- A rover's metal wheel has two rims, which clasp its spokes and carry its springy treads.
- Datum: the wheel's axis and middle plane.
- Ten pairs of spoke tips lie between the rims at 36° pitch, within 4.76 mm of the middle plane. M5 screws pass through them on a radius of 250.5 mm; 20 more screws, with spacers, fill in at 12° pitch.
- Thirty spring leaves lie across both rims, midway between those screws. Each is 44 mm wide, with its flat underside at radius 259 mm, and is held by M6 screws 11.1 mm to each side of the middle plane.
- Load: 2,100 N on one leaf, midway between two spoke tips, and at worst near the leaf's end. One screw can then pull 6.8 kN.
- The leaves must not twist or slip round the wheel.
- Abrasive ground. 24 a year.

Spoke tips are 157 mm apart. The rims run on over them, but one screw at each tip can't stop a rim turning about it, so 2,100 N between two tips bends the two rims by about 0.17 × 2,100 × 157 = 56 N m. A section 12.7 mm wide and 17 mm deep, less the leaf's screw hole, has 323 mm³. That gives 87 MPa when both rims share the load, comfortable for 6061-T6. A load far out on a leaf also twists the rims, and is much harder on them: while a screw pulls one rim with 6.8 kN, the other bears 2.1 + 6.8 = 8.9 kN. Alone, that rim would see about 735 MPa, and 6061-T6 yields at 276. It relies on the leaves and side screws to make both rims twist together. That is unproven and is to be tested: no batch is cut until a wheel has borne 2,100 N near the end of a leaf midway between two spoke tips, with no lasting bend in its rims.

The ring is lasered from 12.7 mm plate, with a 242 mm inner radius. Thirty flats at 259 mm seat the leaves. They are 44.4 mm wide, and the metal left between them stands up to 262.5 mm, so each leaf sits in a notch that keeps it square.

M6 threads run inward through the full 17 mm, in the middle of the thickness. The 30 side holes are 5.5 mm plain and M5 tapped by turns. Turn the piece over and plain meets tapped, so one part serves both sides of the wheel and needs no nuts.

CAD program (build123d, mm):

```python
"""Rim. Its holes are plain and tapped by turns: turned over, it takes the other rim's screws.

z = 0 is the face that lies on the spoke tips, 4.76 mm from the wheel's middle plane.
"""

import math
from build123d import *

CLEAR = {3: 3.4, 4: 4.5, 5: 5.5, 6: 6.6, 8: 9, 10: 11, 12: 13}
SLATS, SPOKES = 30, 5
RIM_SEAT, RIM_R, RIM_BORE, RIM_BOLT_R, T_RIM = 259, 262.5, 242, 250.5, 12.7
LEAF_W = 44


def polar(radius, angle, about=(0, 0)):
    return about[0] + radius * math.cos(math.radians(angle)), about[1] + radius * math.sin(math.radians(angle))


def ring(radius, count, start=0, about=(0, 0)):
    return [polar(radius, start + 360 * k / count, about) for k in range(count)]


RIM_BOLTS = ring(RIM_BOLT_R, SLATS, 90 / SPOKES)


def holes(points, d, plane=Plane.XY, depth=None):
    """Holes square to the plane: right through, or depth to each side of it."""
    with Locations(*[plane.location * Pos(*p) for p in points]):
        Cylinder(d / 2, 2 * (depth or 700), mode=Mode.SUBTRACT)


with BuildPart() as part:
    with BuildSketch():
        Circle(RIM_R)
        Circle(RIM_BORE, mode=Mode.SUBTRACT)
        with PolarLocations(RIM_SEAT + 5, SLATS):
            Rectangle(10, LEAF_W + 0.4, mode=Mode.SUBTRACT)
    extrude(amount=T_RIM)
    holes(RIM_BOLTS[::2], CLEAR[5])
    holes(RIM_BOLTS[1::2], 5)
    with Locations((0, 0, T_RIM / 2)), PolarLocations((RIM_SEAT + RIM_BORE) / 2, SLATS):
        Cylinder(3, 30, rotation=(0, 90, 0), mode=Mode.SUBTRACT)  # M6

result = part.part
```
